A hand-turned shut-off valve hangs in the air line of each finger of a therapy glove, and this is its housing. Two TPU tubes, 3 mm bore and 5 mm outside, meet it in line, at up to 1.4 bar. Heights are from their axis. A silicone liner, 7.4 mm in diameter, 6.8 mm over two flats and 6.6 mm high, has its holes 3.8 mm above its foot. The knob's plug is 4.6 mm thick at the axis and turns square to it. The plug has two opposite lugs, 8.8 mm across and 2.4 mm wide, from 4.2 to 6.0 mm up. Under the knob's disc, 10.5 to 11.7 mm up, is a square cam, 8.0 mm over its rounded corners. A retaining clip runs 5.2 mm below. The knob must stop after a quarter turn and click at both ends. Make 100,000 a year.

Everything here turns about one upright axis, so the body is a barrel of 11.6 mm with two arms, 28 mm from tip to tip. Each arm ends in a collar and a barb with a 3.9 mm crest. The ports are 1.4 mm.

The liner's seat is 7.2 mm round and 6.6 mm over its flats. It grips the silicone by 0.1 mm all round, and the flats keep the holes on the ports. A floor 1.2 mm thick supports it, just above the clip.

From 4.0 mm up, two opposite quarters are cleared to a radius of 4.6 mm. The lugs swing in them and stop on their walls.

The click needs a spring, and acetal can be one. Slits from 6 mm up free two posts about 1.2 mm thick in the other quarters. The cam's corners push them out by about 0.25 mm and drop into grooves at open and shut. No separate spring or ball has to be bought or fitted.

CAD program (CadQuery, mm):

```python
"""Valve body."""

import math
import cadquery as cq

DRAFT = 1
BLADE_DRAFT = 0.6
TUBE_BORE_R = 1.5
BARB_L = 6.5
BARB_CONE = 3
STEM_GRIP = 0.25
BARB_GRIP = 0.45
BARB_LEAD, LEAD_L = 0.2, 0.7  # each tip starts 0.4 under the bore that it enters, and leads in at 30 degrees or less
PORT_R = 0.7
BARREL_R, BARREL_TOP, BARREL_FOOT, ARM_R, ARM_L, COLLAR_R, COLLAR_L = 5.8, 11.5, 5, 2.5, 7.5, 3.4, 1.2
PLUG_R = 2.3
KNOB_PLAY = 0.2
FLOOR_T = 1.2
JOURNAL_PLAY = 0.1
PLUG_TAPER = 0.6
LINER_R = 3.6
LINER_FLAT = 3.3
LUG_Z = 4.2
LUG_R = 4.4
LUG_W = 2.4
CAM_R = 4
CAM_H = 1.2
CAM_CORNER_R = 0.8
CAM_PLAY = 0.05
POST_R = 4.9
POST_ROOT = 6
SLIT_W = 0.8
KNOB_R = 7.5


def barb(x, way, bore_r, length=BARB_L, cone=BARB_CONE):
    """The outline of a barb for a tube of that bore, from its shoulder at x to its tip."""
    crest, tip = x + way * (length - cone), x + way * length
    # the small barbs keep their wall up to a short, steeper tip
    flank = [(crest, bore_r + BARB_GRIP), (tip - way * LEAD_L, bore_r + BARB_LEAD)]
    return [(x, bore_r + STEM_GRIP), (crest, bore_r + STEM_GRIP), *flank, (tip, bore_r - BARB_LEAD)]


def turned(outline):
    """A solid of revolution about X, inside the outline (x, radius)."""
    points = [(outline[0][0], 0), *outline, (outline[-1][0], 0)]
    return cq.Workplane("XY").polyline(points).close().revolve(360, (0, 0, 0), (1, 0, 0))


def flared(outline, height, draft=BLADE_DRAFT):
    """A solid that rises from a closed outline and widens by the draft, with sharp corners."""
    foot = outline.val()
    top = foot.offset2D(height * math.tan(math.radians(draft)), "intersection")[0]
    top = top.translate(cq.Vector(0, 0, height))
    return cq.Workplane(obj=cq.Solid.makeLoft([foot, top], True))


LINER_Z = FLOOR_T - BARREL_FOOT


def plug_radius(z):
    return PLUG_R + z * math.tan(math.radians(PLUG_TAPER))


def liner_room(height):
    """The liner's outside: two flats keep its holes on the ports."""
    x = math.sqrt(LINER_R**2 - LINER_FLAT**2)
    outline = (
        cq.Workplane("XY", origin=(0, 0, LINER_Z))
        .moveTo(x, -LINER_FLAT)
        .threePointArc((LINER_R, 0), (x, LINER_FLAT))
        .lineTo(-x, LINER_FLAT)
        .threePointArc((-LINER_R, 0), (-x, -LINER_FLAT))
        .close()
    )
    return flared(outline, height)


arm = [(ARM_L - COLLAR_L, ARM_R), (ARM_L - COLLAR_L, COLLAR_R), (ARM_L, COLLAR_R), *barb(ARM_L, 1, TUBE_BORE_R)]
foot = cq.Workplane("XY").circle(BARREL_R).extrude(BARREL_FOOT, taper=DRAFT).mirror("XY")
body = (
    cq.Workplane("XY")
    .circle(BARREL_R)
    .extrude(BARREL_TOP, taper=DRAFT)
    .union(foot)
    .union(turned([*((-x, r) for x, r in reversed(arm)), *arm]))
    .cut(liner_room(BARREL_TOP - LINER_Z))
    .cut(cq.Workplane("XY").circle(plug_radius(LINER_Z) + JOURNAL_PLAY).extrude(2 * BARREL_TOP, both=True))
    .cut(cq.Workplane("YZ").circle(PORT_R).extrude(2 * (ARM_L + BARB_L), both=True))
)

# the quarters in which the knob's lugs run
side = LUG_W / 2
room_r = LUG_R + KNOB_PLAY
reach = math.sqrt(room_r**2 - side**2)
middle = room_r * math.sqrt(0.5)
quarters = (
    cq.Workplane("XY", origin=(0, 0, LUG_Z - KNOB_PLAY))
    .moveTo(-side, side)
    .lineTo(-side, reach)
    .threePointArc((middle, middle), (reach, -side))
    .lineTo(side, -side)
    .lineTo(side, -reach)
    .threePointArc((-middle, -middle), (-reach, side))
    .close()
)
body = body.cut(flared(quarters, BARREL_TOP))

# above the lugs, slits free two thin posts between these quarters
side = LUG_W / 2 + KNOB_PLAY
reach = math.sqrt(POST_R**2 - side**2)
middle = POST_R * math.sqrt(0.5)
post = (
    cq.Workplane("XY", origin=(0, 0, POST_ROOT))
    .moveTo(-side, side)
    .lineTo(-side, reach)
    .threePointArc((-middle, middle), (-reach, side))
    .close()
)
inner, outer = side - SLIT_W, LUG_W / 2 + KNOB_R
corner = (
    cq.Workplane("XY", origin=(0, 0, POST_ROOT))
    .polyline([(-inner, inner), (-inner, outer), (-outer, outer), (-outer, inner)])
    .close()
)
slits = flared(corner, BARREL_TOP).cut(flared(post, BARREL_TOP, -BLADE_DRAFT))
body = body.cut(slits).cut(slits.rotate((0, 0, 0), (0, 0, 1), 180))

# a groove in each post, for the cam
grooves = (
    cq.Workplane("XY", origin=(0, 0, BARREL_TOP - CAM_H))
    .polarArray(CAM_R - CAM_CORNER_R, 135, 360, 2)
    .circle(CAM_CORNER_R + CAM_PLAY)
    .extrude(CAM_H)
)
body = body.cut(grooves)

result = body
```
